A slurry pump on a dredging robot stands upright and draws silt, sand and stones up to 35 mm from below. Heights are from the impeller's lower running face.

- A flat wear plate with a 79 mm inlet lies 1 mm below that face.
- Shaft: 25 mm, with a key 8 x 7 and a 30 mm shoulder at height 74. A 38 mm clamping cap bears at height 37, and a 44 mm shaft seal at height 74.
- The casing's back begins at height 83. The impeller goes in through a 214 mm bore.
- Duty is 50 m³/h at 2.5 bar and 2,230 rpm, clockwise from above. Torque is up to 77 N·m.
- Stones must not lodge, and fibres should slide off.
- The foundry pours no hard chromium iron.
- 60 a year.

Stones decide the form. I leave the lower side open, with three backward-curved vanes 50 mm high under one shroud. Between neighbouring vanes the narrowest gap is about 45 mm at their roots, so a 35 mm stone passes.

The 214 mm bore limits the diameter, and 210 mm gives 24.5 m/s at the rim. That should reach 2.5 bar, which a test must confirm.

Curved vanes on a thick hub suit a sand casting at 60 a year. Without chromium iron I use 42CrMo4: cast, turned and broached soft, then hardened. Bore, hub face and vane tips are ground afterwards, because hardening moves them. The vanes are 8 mm thick at the tip and thicken by 2 degrees of draft toward the 10 mm shroud.

The hub runs from height 37 to 74, so the cap clamps it against the shaft's shoulder, and the seal bears on its upper end round that shoulder. Balancing to G6.3 removes metal from the shroud's back, where no slurry is guided.

The part in CadQuery (millimetres):

```python
"""Impeller."""

from math import cos, radians, sin, tan
import cadquery as cq

IMPELLER_D = 210
VANES = 3
VANE_H = 50
SHROUD_T = 10
IMPELLER_HUB = (37, 74)
IMPELLER_BORE, IMPELLER_KEYWAY = 25, (8.1, 15.9)  # DIN 6885, wide enough to take its key after the quench


def vane(grow, z):
    """The plan of one backward-curved vane at height z, grow thicker on each side."""
    middle = [cq.Vector(r * cos(radians(a)), r * sin(radians(a)), 0) for r, a in ((44, 0), (75, 60), (100, 108))]
    centre = cq.Edge.makeThreePointArc(*middle).arcCenter()
    across = [(p - centre).normalized() * (4 + grow) for p in middle]
    outer = [p + n for p, n in zip(middle, across)]
    inner = [p - n for p, n in zip(middle, across)]
    up = cq.Vector(0, 0, 1)
    return (
        cq.Workplane("XY", origin=(0, 0, z))
        .moveTo(outer[0].x, outer[0].y)
        .threePointArc(outer[1], outer[2])
        .threePointArc(middle[2] + up.cross(across[2]), inner[2])
        .threePointArc(inner[1], inner[0])
        .threePointArc(middle[0] - up.cross(across[0]), outer[0])
        .close()
        .val()
    )


def impeller_body():
    """Shroud, vanes and hub; the vanes point to -z from the parting at VANE_H, and run out to the rim."""
    (low, high), back, draft = IMPELLER_HUB, VANE_H + SHROUD_T, tan(radians(2))
    rim = IMPELLER_D / 2
    body = (
        cq.Workplane("XZ")
        .polyline([(0, low), (22, low), (28, VANE_H), (rim + 20, VANE_H), (rim + 20, back), (26, back), (26, high), (0, high)])
        .close()
        .revolve(360, (0, 0, 0), (0, 1, 0))
    )
    blade = cq.Workplane(obj=cq.Solid.makeLoft([vane(0, 0), vane(VANE_H * draft, VANE_H)], True))
    for k in range(VANES):
        body = body.union(blade.rotate((0, 0, 0), (0, 0, 1), k * 360 / VANES))
    # the roots of the vanes, not the full circles of hub and shroud
    body = body.edges().filter(lambda e: abs(e.Center().z - VANE_H) < 0.01 and len(e.Vertices()) == 2).fillet(2)
    return body.intersect(cq.Workplane("XY").circle(rim).extrude(high))


low, high = IMPELLER_HUB
bore = cq.Workplane("XY", origin=(0, 0, low)).circle(IMPELLER_BORE / 2).extrude(high - low)
keyway = cq.Workplane("XY", origin=(0, 0, low)).box(*IMPELLER_KEYWAY[::-1], high - low, centered=(False, True, False))

result = impeller_body().cut(bore.union(keyway))
```
